Shortly before an air cylinder's rod is fully out, this part must enter a floating lip seal made for a 25 mm shaft and shut off the free exhaust for the last 22 mm. It rides on the rod, clamped between the rod's shoulder and the piston. Measured forward from the piston's front face, the shoulder is at 4 mm; the rod is 11.96 mm thick behind it and 20 mm f7 in front. At the end of the stroke the seal's lip stands at 4.4 mm, and the fixed rod bush begins at 31 mm. The clamping force is about 12.5 kN. 10,000 a year are wanted.

A separate sleeve lets the rod keep one ground diameter. It is turned from 6061-T6 bar, with the taper and both bores in one chucking so that the running surface is true to the rod.

Length follows from the cushion: 4.4 mm to the lip, 22 mm of sealing and a 2.5 mm taper make 29 mm. That leaves 2 mm before the bush. The taper starts at 22.6 mm and leads the sleeve into the seal without catching its lip.

The 20.1 mm bore slides over the rod with at least 0.06 mm a side and leaves a 2.45 mm wall. At the rear a web 4 mm thick, with a 12 mm bore, is the part that is clamped. It bears on the rod's shoulder over about 149 mm²: 12,500 / 149 = 84 MPa, well within this alloy. A 0.5 mm chamfer clears the corner at the shoulder.

CAD program (CadQuery, mm):

```python
"""Cushion sleeve: z = 0 is its front tip; +z runs to the rear, where z = 29 lies on the piston's front face."""

import cadquery as cq

PISTON_BORE = 12
SLEEVE_D, SLEEVE_LEN, SLEEVE_WEB, SLEEVE_BORE, SLEEVE_TIP_D, SLEEVE_TAPER = 25, 29, 4, 20.1, 22.6, 2.5
SLEEVE_OUTSIDE = [(SLEEVE_TIP_D / 2, 0), (SLEEVE_D / 2, SLEEVE_TAPER), (SLEEVE_D / 2, SLEEVE_LEN)]
SLEEVE_INSIDE = [(SLEEVE_BORE / 2 + 0.3, 0), (SLEEVE_BORE / 2, 0.3), (SLEEVE_BORE / 2, SLEEVE_LEN - SLEEVE_WEB), (PISTON_BORE / 2 + 0.5, SLEEVE_LEN - SLEEVE_WEB), (PISTON_BORE / 2, SLEEVE_LEN - SLEEVE_WEB + 0.5)]

sleeve = (
    cq.Workplane("XZ")
    .polyline([*SLEEVE_OUTSIDE, (PISTON_BORE / 2, SLEEVE_LEN), *reversed(SLEEVE_INSIDE)])
    .close()
    .revolve(360, (0, 0, 0), (0, 1, 0))
)

result = sleeve
```
